Inside a robot's swinging wrist, a short shaft takes the drive from a bevel gear to the last reducer. Datum: the point where the bevel axes meet, z toward the tool.

- Bevel gear: bore 16.97, pressed on, from z 28 to 52, mean tooth radius 31. Shims fill z 52 to 60.
- Two ball bearings, 17×35×10, at z 60 to 70 and 125 to 135. Their inner rings are pressed on.
- Reducer input: bore 17.03, from z 150 to 186, pushed on by hand.

Both hubs have keyways for a 5×5×20 key, 2.3 deep. The shaft runs at up to 3,000 rpm in both directions and carries 20 N m at peak. The gear pushes it toward the tool. It runs in grease. Twenty shafts a year, one per robot.

Everything on this shaft has a 17 mm bore, so it is one diameter with a collar. The seats are ground to 17.01 mm, which presses the bearings' inner rings on and still slides into the reducer.

The collar is 22 mm across and fills z 70 to 125, between the bearings. It takes the gear's thrust and sets their spacing. Each bearing is pressed on from its own end.

The shaft runs from z 28 to 185, 1 mm short of the reducer's bore. Keyseats 3 mm deep are milled at z 40 and 170. Counting only the 14 mm left under a keyseat, 20 N m gives 16 × 20,000 / (π × 14³) = 37 MPa of shear.

42CrMo4 has ample strength for that without case-hardening. The shaft is turned from bar, and its seats are ground between centres so that they run true to each other.

The model, in build123d:

```python
"""J6 shaft."""

import functools
from typing import NamedTuple
from build123d import *

PITCH = {3: 0.5, 4: 0.7, 5: 0.8, 6: 1, 8: 1.25, 10: 1.5, 12: 1.75, 16: 2, 20: 2.5, 24: 3}
TIGHT = 0.01  # a ground seat over its size
LEAD = 0.5  # lead-in chamfer
KEY_W = 5
KEY_LONG = 20
KEY_DEEP = 3
ALONG_X = Rot(0, 90, 0)
FLIP = Rot(180, 0, 0)


def tap_drill(m):
    return round(m - PITCH[m] + 0.001, 1)


def run_out(m):
    """How far the tap drill goes beyond a blind thread."""
    return round(1.7 * PITCH[m], 1)


def polar(d, count, start=0):
    """Places on a circle of diameter d."""
    return [Rot(0, 0, start + k * 360 / count) * Pos(d / 2, 0, 0) for k in range(count)]


class Bolts(NamedTuple):
    """A screwed joint. Each place lies in the joint face, with z toward the head."""
    places: list
    m: int
    grip: float
    length: int

    def at(self, *frames):
        return self._replace(places=[f * p for f in frames for p in self.places])

    @property
    def depth(self):
        return self.length - self.grip + 1.5 * PITCH[self.m]

    @property
    def heads(self):
        return [p * Pos(0, 0, self.grip) for p in self.places]


class Reducer(NamedTuple):
    """A two-stage cycloidal reducer, sealed and greased, with its own main bearings and O-ring; z runs in from the output face"""
    name: str
    ratio: int
    kg: tuple  # case, carrier, input
    output: int
    nose: int
    flange: int
    body: int
    levels: tuple  # front and back of the flange, overall length
    shaft: tuple  # input: outside, keyed bore, from, to
    case_bolts: Bolts
    output_bolts: Bolts

    @property
    def seat(self):
        return self.levels[1]

    @property
    def circle(self):
        return 2 * self.output_bolts.places[0].position.length

    @property
    def case(self):
        return self.case_bolts.at(Pos(0, 0, self.seat) * FLIP)


J6_GEAR = Reducer("cycloidal reducer 205, i 90, 780 N m", 90, (5, 6, 0.3), 130, 156, 205, 150, (12, 28, 85), (32, 17, 40, 85), Bolts(polar(180, 12, 15), 8, 16, 30), Bolts(polar(80, 12), 8, 9, 25).at(FLIP))
J6_FACE = -235
INNER_SHAFT = (18, 0, 17)
SMALL_SEAT = INNER_SHAFT[2]
BEVEL_NOSE = 28
BEVEL_BACK = 52
B6003 = (17, 35, 10)
BLOCK_UNDER = 55
SLEEVE_NOSE = BLOCK_UNDER
SLEEVE_FLANGE = (116, 136, 146)


def blind(places, m, depth):
    """Tapped holes: the thread at its major diameter, and the tap drill's run-out."""
    r, end = tap_drill(m) / 2, -depth - run_out(m)
    hole = Solid.revolve(profile([(0, end), (r, end), (r, -depth), (m / 2, -depth), (m / 2, 0), (0, 0)]), 360, Axis.Z)
    add([place * hole for place in places], mode=Mode.SUBTRACT)


def tap(bolts, depth=None):
    blind(bolts.places, bolts.m, depth or bolts.depth)


def key_at(d, z):
    """The floor of a shaft's keyseat: x along the shaft, z outward."""
    return Pos(d / 2 - KEY_DEEP, 0, z) * ALONG_X


def keyseat(d, z):
    with BuildSketch(Plane(key_at(d, z))) as slot:
        SlotOverall(KEY_LONG, KEY_W)
    extrude(slot.sketch, 2 * KEY_DEEP, mode=Mode.SUBTRACT)


def broken(points, c=LEAD):
    """A turned outline of (r, z), anticlockwise, with its outside corners chamfered."""
    out = []
    for a, b, d in zip(points[-1:] + points, points, points[1:] + points[:1]):
        back, on = Vector(a) - Vector(b), Vector(d) - Vector(b)
        if c and b[0] > 0 and on.cross(back).Z > 0.9 * back.length * on.length and min(back.length, on.length) > 2 * c:
            out += [(round(b[0] + v.X * c / v.length, 4), round(b[1] + v.Y * c / v.length, 4)) for v in (back, on)]
        else:
            out.append(b)
    return out


def profile(points, c=0):
    """The face to revolve about z."""
    return Face(Wire.make_polygon([(r, 0, z) for r, z in broken(points, c)]))


def stepped(outside, inside):
    """A turned outline from steps of (diameter, from, to); no inside steps: solid."""
    points = [(d / 2, z) for d, *ends in outside for z in ends]
    return points + ([(d / 2, z) for d, *ends in inside[::-1] for z in ends[::-1]] or [(0, outside[-1][2]), (0, outside[0][1])])


def spin(steps, c=LEAD):
    revolve(profile(stepped(*steps), c), Axis.Z)


SHAFT, COLLAR = SMALL_SEAT + TIGHT, 22
SLEEVE_BEARINGS = (SLEEVE_NOSE + 5, SLEEVE_FLANGE[1] - 1 - B6003[2])
BEVEL_KEY = (BEVEL_NOSE + BEVEL_BACK) / 2


def collared(bearings, wide, end):
    """A bevel gear's shaft, with a collar between its two bearings."""
    return [(SHAFT, BEVEL_NOSE, bearings[0] + wide), (COLLAR, bearings[0] + wide, bearings[1]), (SHAFT, bearings[1], end)], []


J6_END = -J6_FACE - J6_GEAR.levels[2] + 35
J6_SHAFT = collared(SLEEVE_BEARINGS, B6003[2], J6_END), [(SMALL_SEAT, BEVEL_KEY), (SMALL_SEAT, J6_END - 15)]


def groove(clip):
    add(ring(*sorted((clip.groove, clip.free_edge)), *clip.span), mode=Mode.SUBTRACT)


@functools.cache
def ring(d, outside, z0, z1, c=0):
    """Studs, dowels, standoffs, seals and the like."""
    with BuildPart() as piece:
        spin(([(outside, z0, z1)], [(d, z0, z1)] if d else []), c)
    return piece.part


sizes = J6_SHAFT
c = LEAD
end = None
clip = None

steps, keys = sizes
with BuildPart() as shaft:
    spin(steps, c)
    for d, z in keys:
        keyseat(d, z)
    if end:
        tap(end)
    if clip:
        groove(clip)

result = shaft.part
```
